Three thin blades swing on the rim of a mower's cutting disc, and each hangs on one of these. The owner undoes it every few weeks to change blades.

The blade is 0.6 mm thick with a 6.2 mm hole. It must swing freely at all times, also with dried juice on it, and however hard the owner tightens. Above it sits a brass insert with an M4 thread 7 mm deep; its flat face is 6 mm across.

At 2,500 rpm the blade pulls outward with 15 N. Stones add short blows. What stands below the blade brushes through the grass, so keep it low. An ordinary household screwdriver should fit, even when the drive is caked with clippings.

Yearly quantity: 90,000, before spares.

The blade must stay loose on a tight screw, so the screw needs a shoulder. It is 6 mm across and 1.0 mm long and is tightened against the insert's face. The blade keeps 0.4 mm of play in height and 0.2 mm in its hole.

The head, 9.2 mm across, overlaps the blade's hole by 1.5 mm all round, and is only 2.2 mm high. A slot 1.2 mm wide and 1.2 mm deep takes a plain screwdriver, whose tip also scrapes it clean.

Stainless 304 is cold-headed: the shank is extruded, then the head is upset. The M4 thread, 5 mm long, is rolled, and so is the relief before it, which lets the shoulder seat fully.

The relief, 3.1 mm across, is the weakest section. The blade's 15 N acts at most 1.7 mm away: 26 N mm, or 9 MPa. This leaves a wide margin for stones.

Their blows could still work the screw loose, and a lost screw throws a blade. So its thread has a locking patch of nylon, 3 mm long and starting 1 mm from the tip. The program notes it but doesn't draw it, so the order must name it. The patch wears with each change, so new blades must come with new screws.

CAD program (OpenSCAD, mm):

```openscad
// Blade screw. M4, with a shoulder that leaves the blade free; z = 0 is under its head.

$fn = 96;

BLADE_T = 0.6;
BLADE_SLOT = [1.2, -1];  // width, z of its floor
BLADE_RELIEF = 3.1;
BLADE_THREAD = [2, 7];  // the thread has a nylon locking patch from z = 3 to 6
THREAD_D = 4;

module blade_screw_blank() {
    shoulder = BLADE_T + 0.4;
    tip = BLADE_THREAD[1];
    rotate_extrude()
        polygon([
            [0, -2.2], [4, -2.2], [4.6, -1.6], [4.6, 0],
            [3, 0], [3, shoulder],
            [BLADE_RELIEF / 2, shoulder], [BLADE_RELIEF / 2, BLADE_THREAD[0]],
            [THREAD_D / 2, BLADE_THREAD[0]], [THREAD_D / 2, tip], [0, tip]
        ]);
}

difference() {
    blade_screw_blank();
    translate([-6, -BLADE_SLOT[0] / 2, -3])
        cube([12, BLADE_SLOT[0], BLADE_SLOT[1] + 3]);
}
```
